- Upper left side member of a sink cabinet; 500 a year.
- Fits between front and back posts 505.2 mm apart. From each post an M5 screw projects 12 mm on the rail's centre line, 12.7 mm from its top and outer faces.
- Two crossbars butt against the inner face, centred 72.6 and 338.6 mm from the front end. Each has a central M5 thread, 12.7 mm below the rail's upper face, to be reached from outside the cabinet.
- A 6 mm side panel rises 4.5 mm past the rail's underside, with its mid-plane 12.7 mm from the outer face. It needs 1.5 mm more above it to grow.
- A flat countertop rests on the upper face.
- Worst load: an adult leaning anywhere along it, 500 N downwards.
- Humid, occasionally splashed.

The worst place for the load is mid-span: 500 x 505.2/4 = 63 N·m. An extruded 6063-T6 bar, 25.4 mm square with 2 mm walls, carries that at about 48 MPa, well under its yield of about 170.

Each crossbar screw passes a 9 mm hole through the outer wall and the core, and its head bears on the inner wall round a 5.5 mm hole. The wall is thus clamped directly to the crossbar's end. These holes lie at mid-height, where bending stress is lowest.

The groove faces down, 6.6 wide and 6 deep, which leaves the panel its 1.5 mm. The upper face stays unbroken for the countertop. The central port is tapped M5, 14 mm deep at both ends, for the 12 mm of screw. The bar is anodised after drilling.

The model, in CadQuery:

```python
"""Top left rail, drawn along Z from its front end; +Y points down and -X out of the cabinet."""

import cadquery as cq

BAR, BAR_R, WALL = 25.4, 1, 2
GROOVE, GROOVE_DEPTH = 6.6, 6  # panel groove
PORT, SLIT, TAP, TAP_DEPTH = 4.2, 2.1, 5, 14  # screw port for M5
ACCESS, CLEAR = 9, 5.5
HALF = BAR / 2
SEAT = HALF - GROOVE_DEPTH - WALL
DEPTH = 556
IN_Y = DEPTH / 2 - BAR
SIDES = (-1, 1)
BASIN_Y = -47
CROSS_Y = [BASIN_Y + s * 133 for s in SIDES]  # bars under the top, before and behind the bowls
LENGTH = 2 * IN_Y


def profile(length):
    tube = cq.Workplane("XY").rect(BAR, BAR).extrude(length).edges("|Z").fillet(BAR_R)
    hollow = (
        cq.Workplane("XY")
        .rect(BAR - 2 * WALL, BAR - 2 * WALL)
        .extrude(length)
        .edges("|Z")
        .fillet(0.5)
    )
    groove_wall = (
        cq.Workplane("XY")
        .center(0, (SEAT + HALF) / 2)
        .rect(GROOVE + 2 * WALL, HALF - SEAT)
        .extrude(length)
    )
    boss_r = PORT / 2 + WALL
    boss = (
        cq.Workplane("XY")
        .moveTo(-boss_r, SEAT)
        .lineTo(-boss_r, 0)
        .threePointArc((0, -boss_r), (boss_r, 0))
        .lineTo(boss_r, SEAT)
        .close()
        .extrude(length)
    )
    groove = cq.Workplane("XY").center(0, HALF).rect(GROOVE, 2 * GROOVE_DEPTH).extrude(length)
    port = cq.Workplane("XY").circle(PORT / 2).extrude(length)
    slit = cq.Workplane("XY").center(0, HALF / 2).rect(SLIT, HALF).extrude(length)
    return tube.cut(hollow).union(groove_wall).union(boss).cut(groove).cut(port).cut(slit)


# A screw's head bears on the far wall
seats = cq.Workplane("YZ", origin=(-HALF, 0, 0)).pushPoints([(0, IN_Y + y) for y in CROSS_Y])
access = seats.circle(ACCESS / 2).extrude(BAR - WALL)
clear = seats.circle(CLEAR / 2).extrude(BAR)

taps = (
    cq.Workplane("XY")
    .circle(TAP / 2)
    .extrude(TAP_DEPTH)
    .union(cq.Workplane("XY", origin=(0, 0, LENGTH)).circle(TAP / 2).extrude(-TAP_DEPTH))
)

result = profile(LENGTH).cut(access).cut(clear).cut(taps)
```
